The earthing switch's three blade pairs each end in a 70 mm² copper flex. This part gathers the three and passes their current to one riser that goes down to the panel's earth bar. It must not be a tighter passage than the three flexes together.

It lies flat on the rear face of a steel beam. Measured along the beam from the riser's M12 bolt, M8 threads for the flexes' lugs follow at 45, 255 and 465 mm, all on one level line. The riser is 30 mm wide and hangs down from its bolt, lapping the part. Keep within 30 mm above the bolt line, where a moving stop strikes the beam, and 60 mm below it, where bearing feet begin.

Indoors with condensation; bolted joints must stay sound without care. 600 panels a year, one in each.

Three flexes of 70 mm² make 210 mm². A flat copper bar of 40 x 6 mm has 240 mm², so it is no bottleneck. At a flex's 9 mm hole 186 mm² are left, but at most two flexes' current, 140 mm², arrives there from further along. At the riser's 13.5 mm hole the riser laps the bar and takes the current over.

The bar is sawn to 530 mm and drilled; it needs no bend. Its hole for the riser is 20 mm from one end, and the last flex's hole is 45 mm from the other. The M8 bolts that hold the bar to the beam also clamp the flexes' lugs, which saves separate fixings.

At 40 mm wide it reaches 20 mm above and below the bolt line, clear of the stop and the bearing feet. The copper stays bare; its bolted faces are brushed and greased in assembly, so that they don't oxidise in damp air.

CAD program (OpenSCAD, mm):

```openscad
// Earth collector. The origin lies on the bolt line at the beam's face, 300 from the riser's bolt.
// x runs toward that bolt, y up, z away from the beam.

$fn = 96;

// clearance hole by thread
CLEAR_M8 = 9;
CLEAR_M12 = 13.5;
PHASE_PITCH = 210;
PHASES = [-PHASE_PITCH, 0, PHASE_PITCH];
BAR_T = 6;
BAR_END = 20;
EARTH_BAR_W = 40;
RISER_X = -300;
COLLECTOR_BOLTS = [for (x = PHASES) [x + 45, 0]];  // each takes a blade's braid
RISER_BOLT = [-RISER_X, 0];
eps = 0.01;

// Through holes along z.
module holes(d, points) {
    for (at = points)
        translate([at[0], at[1], -eps])
            cylinder(d = d, h = BAR_T + 2 * eps);
}

difference() {
    translate([-PHASE_PITCH, -EARTH_BAR_W / 2, 0])
        cube([PHASE_PITCH + BAR_END - RISER_X, EARTH_BAR_W, BAR_T]);
    holes(CLEAR_M8, COLLECTOR_BOLTS);
    holes(CLEAR_M12, [RISER_BOLT]);
}
```
